- A faceted prow for the flat end walls of a drone's belly, one at the nose and one at the tail. It is there for looks and carries only itself.
- Datum: the craft's centreline, with z up from the floor and y measured outward.
- Belly end wall: ASA, leaning outward from y = 127 at z = 132 to y = 140 at z = 160. It has no holes, and should get none.
- Two arm fairings pass overhead on either side, 146 mm and more from the craft's centre. Their undersides are at z = 145.8.
- Sun, grass and the odd knock.
- 600 a year.

No holes are wanted in the wall, so the lip is bonded, and ASA on ASA bonds well. It is a hollow shell with 1.6 mm walls, open toward the belly. The open side is the parting face, so the mould needs no slides. Its edge gives a glue line about 260 mm long and at least 1.6 wide.

The seat is 122 mm wide at its foot, z = 132.4, just above the corner where the wall begins. Its top edge is at z = 149 in the middle and falls to 143 at the sides, which keeps it below the arm fairings. The facets run out to a blunt nose at y = 159, about 31 mm ahead of the wall.

The shape is the same about the centreline, so one mould serves nose and tail.

CAD program (build123d, mm):

```python
"""Belly lip, drawn in its place at the craft's nose: outward is -y here, and z is up from the floor."""

import math
from functools import cache
from build123d import *

ARM_Z = 160
HULL_FLAT = 146
BILGE_Z = 132
HULL_BELT = ((0, -140), (49.5, -140), (96.5, -112.8), (134, -80), (HULL_FLAT, -27))
HULL_BILGE = ((0, -127), (62, -127), (88, -104), (117, -68), (121, -24))
LIP_WALL, LIP_NOSE, LIP_CORNER, LIP_TOP = 1.6, (0, -159, 133.2), (59, -142, 133), (0, -149, 148.5)
LIP_SEAT = ((26, 149), (55, 143), (61, 132.4))  # x and z on the belly's end wall


def faceted(facets, across, wall=0.0, rim=None):
    """The solid inside flat or ruled facets, which are given for one half and mirrored in coordinate `across`.
    With a wall it is the room inside them, open where a facet lies in the plane `rim`."""
    flip = lambda p: tuple(-v if i == across else v for i, v in enumerate(p))
    facets = [list(dict.fromkeys(f)) for f in [*facets, *([flip(p) for p in f] for f in facets)]]
    corners = {p: [] for f in facets for p in f}
    middle = sum(map(Vector, corners), Vector()) / len(corners)
    for f in facets:
        is_open = rim is not None and all(rim.contains(p) for p in f)
        exact = is_open or any(len({p[i] for p in f}) == 1 for i in range(3))
        for a, p, b in zip(f[-1:] + f, f, f[1:] + f[:1]):
            normal = (Vector(a) - Vector(p)).cross(Vector(b) - Vector(p))
            if normal.length > 1e-6:
                corners[p].append((normal.normalized() * math.copysign(1, normal.dot(Vector(p) - middle)), 0 if is_open else wall, exact))
    moved = {}
    for p, sides in corners.items():
        shift = Vector()
        for _ in range(40 if wall else 0):
            shift += sum((n * (depth - shift.dot(n)) for n, depth, _ in sides), Vector()) / len(sides)
            for n, depth, exact in sides:
                shift += n * (depth - shift.dot(n)) * exact
        moved[p] = Vector(p) - shift
    faces = []
    for f in facets:
        c = [moved[p] for p in f]
        twisted = len(c) == 4 and abs((c[1] - c[0]).cross(c[2] - c[0]).normalized().dot(c[3] - c[0])) > 1e-7
        faces.append(Face.make_surface_from_curves(Edge.make_line(c[0], c[1]), Edge.make_line(c[3], c[2])) if twisted else Face(Wire.make_polygon(c)))
    return Solid(Shell(faces)).fix().clean()


def end_wall(x, z):
    """A point on the belly's front wall."""
    return (x, HULL_BILGE[0][1] + (HULL_BELT[0][1] - HULL_BILGE[0][1]) * (z - BILGE_Z) / (ARM_Z - BILGE_Z), z)


LIP_PLANE = Plane(end_wall(0, BILGE_Z), x_dir=(1, 0, 0), z_dir=Vector(1, 0, 0).cross(Vector(end_wall(0, ARM_Z)) - Vector(end_wall(0, BILGE_Z))))


@cache
def lip_body(wall=0.0):
    top, side, foot = (end_wall(*p) for p in LIP_SEAT)
    top_middle, foot_middle = end_wall(0, top[2]), end_wall(0, foot[2])
    return faceted([(top_middle, top, LIP_TOP), (LIP_TOP, top, LIP_CORNER, LIP_NOSE), (top, side, LIP_CORNER), (side, foot, LIP_CORNER),
                    (LIP_NOSE, LIP_CORNER, foot, foot_middle), (top_middle, top, side, foot, foot_middle)], 0, wall, LIP_PLANE)


with BuildPart() as lip:
    add(lip_body())
    add(lip_body(LIP_WALL), mode=Mode.SUBTRACT)

result = lip.part
```
